Carries two hoses and two valves on a sheath that turns inside it; 1,500 a year.

- Core: 10.94 mm across, between faces 14 mm apart. A saline chamber 3.6 mm wide lies midway, with 1.5 mm cord O-rings in 8.35 mm grooves 3.8 mm either side.
- Each port: female Luer lock to ISO 80369-7, and hose of 7 mm bore. Span 90 mm at most; 6 mm² of flow.
- Each valve, heights from the duct's axis: 1:6 plug, 8.6 mm across at −6.5, cone ending at 3.2, 3.9 mm tail above. A 5.7 mm spring stands at 4.4. The handle's skirt starts at 6.65. Its stop tooth, radius 3 to 4.4 mm, reaches down to 5.3, lies 115° to 155° from the port when open and turns back 90° to shut.
- Valves come apart for brushing. Steam at 134 °C.

Sleeve, two valve housings and two ports make a branched shape. Milled from solid it is mostly chips; welded, it has seams and warped seats. I cast it in one piece in 316, with 1.5 mm blends, and machine only the working faces.

The sleeve is 13.85 mm long, for 0.15 mm of end play. Its 11 mm bore squeezes the O-rings 12%. The mouths open to 12 mm, and a 12 mm relief at the ducts keeps their edges off a passing O-ring.

Each valve stands 18.5 mm from the axis and the port ends 21 mm further out, 79 mm over both. The 8.4 mm barb surrounds part of the Luer taper, which shortens the port. Ducts are 3 mm, or 7.1 mm².

The tapered seat runs to 3.6, 0.4 mm past the plug's cone, so the plug has room to bed in. A 0.8 mm web above it carries the spring. The stop track covers 130°; the 40° tooth leaves 90° of turn.

CAD program (FreeCAD, mm):

```python
"""Collar."""

import FreeCAD as App
import Part
from FreeCAD import Vector
import math

CORE_LOW = 43
CORE_TOP = 57
EDGE = 0.2  # broken edges
TAPER = 1 / 6
COLLAR_D = 13.8
COLLAR_BORE, LEAD_IN_D, END_PLAY, DUCT_D = 11, 12, 0.15, 3
RELIEF_D, RELIEF_W = 12, 3.4  # keeps the ducts' edges off the passing O-ring
COLLAR_L = CORE_TOP - CORE_LOW - END_PLAY
VALVE_X, BARREL_D, BARREL_END, BARREL_R = 18.5, 10.8, 6.5, 0.9
STUB_D, PORT_D, BLEND_R = 7, 6.3, 1.5
BARB_D, BARB_X, BARB_END, PORT_END = 8.4, 10.5, 15.5, 21  # for hose of 7 mm bore
LUER_D, LUER_TAPER, LUER_L = 4.29, 0.06, 8  # female Luer, ISO 80369-7
LUG_D, LUG_W, LUG_T, LUG_R = 7.78, 3.2, 1, 1.1  # Luer lock, ISO 80369-7
SEAT_D = 8.6
SEAT_FLOOR = 3.6
TAIL_HOLE = 4.2
POCKET_D = 6
SPRING_LOW = 4.4
VALVE_TURN = 90
STOP_FROM = 115
STOP_TO = 155
TRACK_R, TRACK_FROM, TRACK_CORNER, TRACK_LOW = 4.6, STOP_FROM - VALVE_TURN, 0.55, 4.9  # its track in the barrel
X, Y, Z = Vector(1, 0, 0), Vector(0, 1, 0), Vector(0, 0, 1)
STOPCOCKS = [App.Placement(Vector(), App.Rotation(Y, turn)) * App.Placement(Vector(VALVE_X, 0, 0), App.Rotation(X, -90))
             for turn in (0, 180)]  # on the collar


def seat_r(z):
    return (SEAT_D - TAPER * (z + BARREL_END)) / 2


COLLAR_MOUTH = [(LEAD_IN_D / 2, COLLAR_L / 2), (COLLAR_BORE / 2, COLLAR_L / 2 - 0.9)]
COLLAR_RELIEF = [(COLLAR_BORE / 2, RELIEF_W / 2 + 1.2), (RELIEF_D / 2, RELIEF_W / 2)]
PORT_OUTLINE = [(PORT_D / 2, BARB_X), (BARB_D / 2, BARB_X), (BARB_D / 2, BARB_X + 0.3), (PORT_D / 2, BARB_END), (PORT_D / 2, PORT_END - LUG_T),
                (LUG_D / 2, PORT_END - LUG_T), (LUG_D / 2, PORT_END - EDGE), (LUG_D / 2 - EDGE, PORT_END)]
LUER_INSIDE = [(LUER_D / 2, PORT_END), ((LUER_D - LUER_TAPER * LUER_L) / 2, PORT_END - LUER_L), (DUCT_D / 2, PORT_END - LUER_L)]
SEAT_INSIDE = [(SEAT_D / 2, -BARREL_END), (seat_r(SEAT_FLOOR), SEAT_FLOOR), (TAIL_HOLE / 2, SEAT_FLOOR)]


def turned(*corners, across=X, along=Z):
    """A solid of revolution; its corners are (radius, position along the axis)."""
    points = [across * r + along * p for r, p in corners]
    face = Part.Face(Part.makePolygon(points + points[:1]))
    return face.revolve(Vector(), along, 360)


def sector(radius, start, end, corner, height):
    """A slice of a disc between two angles, with its outer corners rounded."""
    disc = Part.makeCylinder(radius, height, Vector(), Z, end - start)
    corners = [e for e in disc.Edges if e.BoundBox.ZLength > height / 2
               and math.hypot(e.CenterOfMass.x, e.CenterOfMass.y) > radius / 2]
    return disc.makeFillet(corner, corners).rotated(Vector(), Z, start)


def lug_outline():
    """The port's end seen along the duct: the hub and its two lugs."""
    bar = Part.makeBox(2 * LUG_D, LUG_W, LUG_T, Vector(-LUG_D, -LUG_W / 2, 0))
    lugs = bar.fuse(Part.makeCylinder(PORT_D / 2, LUG_T)).removeSplitter()
    corners = [e for e in lugs.Edges if e.BoundBox.ZLength > LUG_T / 2 and abs(e.CenterOfMass.x) < PORT_D / 2]
    return lugs.makeFillet(LUG_R, corners)


def valve_housing():
    """One barrel with its stub and port, solid."""
    barrel = Part.makeCylinder(BARREL_D / 2, 2 * BARREL_END, Vector(0, 0, -BARREL_END))
    barrel = barrel.makeFillet(BARREL_R, [e for e in barrel.Edges if e.CenterOfMass.z < -BARREL_END / 2])
    arm = [(0, -VALVE_X), (STUB_D / 2, -VALVE_X), (STUB_D / 2, 0), (PORT_D / 2, 0), *PORT_OUTLINE, (0, PORT_END)]
    housing = barrel.fuse(turned(*arm, across=Z, along=X))
    housing = housing.makeFillet(BLEND_R, [e for e in housing.Edges if type(e.Curve) == Part.BSplineCurve])
    waste = Part.makeCylinder(LUG_D * 0.6, LUG_T).cut(lug_outline())
    port_end = App.Placement(Vector(PORT_END - LUG_T, 0, 0), App.Rotation(Vector(1, 1, 1), 120))
    return housing.cut(waste.transformed(port_end.toMatrix())).removeSplitter()


def valve_bores():
    """What is cut out of each housing: Luer taper, duct, seat, spring pocket and the stop's track."""
    duct = turned((0, PORT_END), *LUER_INSIDE, (DUCT_D / 2, -VALVE_X), (0, -VALVE_X), across=Z, along=X)
    pocket = [(TAIL_HOLE / 2, SPRING_LOW), (POCKET_D / 2, SPRING_LOW), (POCKET_D / 2, BARREL_END), (0, BARREL_END)]
    seat = turned((0, -BARREL_END), *SEAT_INSIDE, *pocket)
    track = sector(TRACK_R, TRACK_FROM, STOP_TO, TRACK_CORNER, BARREL_END - TRACK_LOW)
    return seat.multiFuse([duct, track.translated(Vector(0, 0, TRACK_LOW))])


def collar_outside():
    """The collar and both valve housings are one casting."""
    housing = valve_housing()
    outside = Part.makeCylinder(COLLAR_D / 2, COLLAR_L, Vector(0, 0, -COLLAR_L / 2)).rotated(Vector(), Z, 90)
    outside = outside.makeChamfer(EDGE, [e for e in outside.Edges if type(e.Curve) == Part.Circle])
    outside = outside.multiFuse([housing.transformed(place.toMatrix()) for place in STOPCOCKS])
    blends = [e for e in outside.Edges if type(e.Curve) == Part.BSplineCurve
              and abs(e.CenterOfMass.x) < COLLAR_D / 2 + EDGE]
    return outside.makeFillet(BLEND_R, blends)


outside, bores = collar_outside(), valve_bores()
half = [(0, COLLAR_L / 2), *COLLAR_MOUTH, *COLLAR_RELIEF]
collar = outside.cut(turned(*half, *((r, -z) for r, z in half[::-1])))
for place in STOPCOCKS:
    collar = collar.cut(bores.transformed(place.toMatrix()))

result = collar
Part.show(result)
```
